At the foot of each strut of a positioning platform, a joint block swings on a pin held in a ball-shaped fork. The fork's ears begin 9.5 mm either side of the middle and are bored 5.01 mm; outside, each bore opens in a 90° countersink from 17.4 mm to 18.9 mm, where it is 8 mm wide. Nothing may stand out past 18.5 mm. Needle rollers run directly on the middle 16 mm and carry up to 340 N. The pin must sit without play in both ears and come out again for service, yet never draw the ears together, since sprung washers between them set the joint's friction. 900 a year.

The needles need a hard, true surface, so the pin is 100Cr6, turned, hardened and ground to 4.998 mm. That slides through both ears, and the play then has to be taken up in place.

Each end has an M3 thread 5.5 mm deep and a cross of 0.4 mm slits 3.5 mm long. A countersunk M3 screw seats in a 3.92 mm mouth and spreads the slit end until it is tight in its ear. The screw pulls on the pin alone, so the ears keep their distance. Undo it and the end springs back.

The length is 34.2 mm. Each end then lies 1.4 mm inside the 18.5 mm limit, which is where the screw's head meets the mouth with its top on the limit. The slits begin 13.6 mm from the middle and the drilled holes end beyond 10 mm. Both stay inside the ears, and the pin is solid where the needles load it.

The part in OpenSCAD (millimetres):

```openscad
// Long pin.

$fn = 96;

PITCH = 0.5;
DRILL_POINT = 140;
EDGE = 0.3;
PIN_D = 5;
PIN_PLAY = 0.002;
PIN_SHORT_OF_SEAT = 1.4;
PIN_THREAD = 5.5;
PIN_SLIT_W = 0.4;
PIN_SLIT_L = 3.5;
PIN_MOUTH = 2.24 * 3 - 2 * PIN_SHORT_OF_SEAT;
BALL_SEAT = 18.5;
eps = 0.01;

half = BALL_SEAT - PIN_SHORT_OF_SEAT;
d = PIN_D - PIN_PLAY;

function point_height(d) = d / 2 / tan(DRILL_POINT / 2);

// A tapped or reamed hole below z = 0, with the drilled hole that runs on beyond it.
module blind_hole(d, depth, drill, beyond) {
    rotate_extrude()
        polygon([
            [0, eps],
            [d / 2, eps],
            [d / 2, -depth],
            [drill / 2, -depth],
            [drill / 2, -depth - beyond],
            [0, -depth - beyond - point_height(drill)]
        ]);
}

module tapped(d, depth) {
    blind_hole(d, depth, d - PITCH, 2 * PITCH);
}

// A 90 degree countersink below z = 0.
module countersink(d) {
    translate([0, 0, -d / 2])
        cylinder(r1 = 0, r2 = d / 2 + eps, h = d / 2 + eps);
}

module blank() {
    rotate_extrude()
        polygon([
            [0, -half],
            [d / 2 - EDGE, -half],
            [d / 2, -half + EDGE],
            [d / 2, half - EDGE],
            [d / 2 - EDGE, half],
            [0, half]
        ]);
}

difference() {
    blank();
    for (end = [0, 180])
        rotate([end, 0, 0])
            translate([0, 0, half]) {
                tapped(3, PIN_THREAD);
                countersink(PIN_MOUTH);
                for (turn = [0, 90])
                    rotate([0, 0, turn])
                        translate([-PIN_SLIT_W / 2, -PIN_D, -PIN_SLIT_L])
                            cube([PIN_SLIT_W, 2 * PIN_D, PIN_SLIT_L + eps]);
            }
}
```
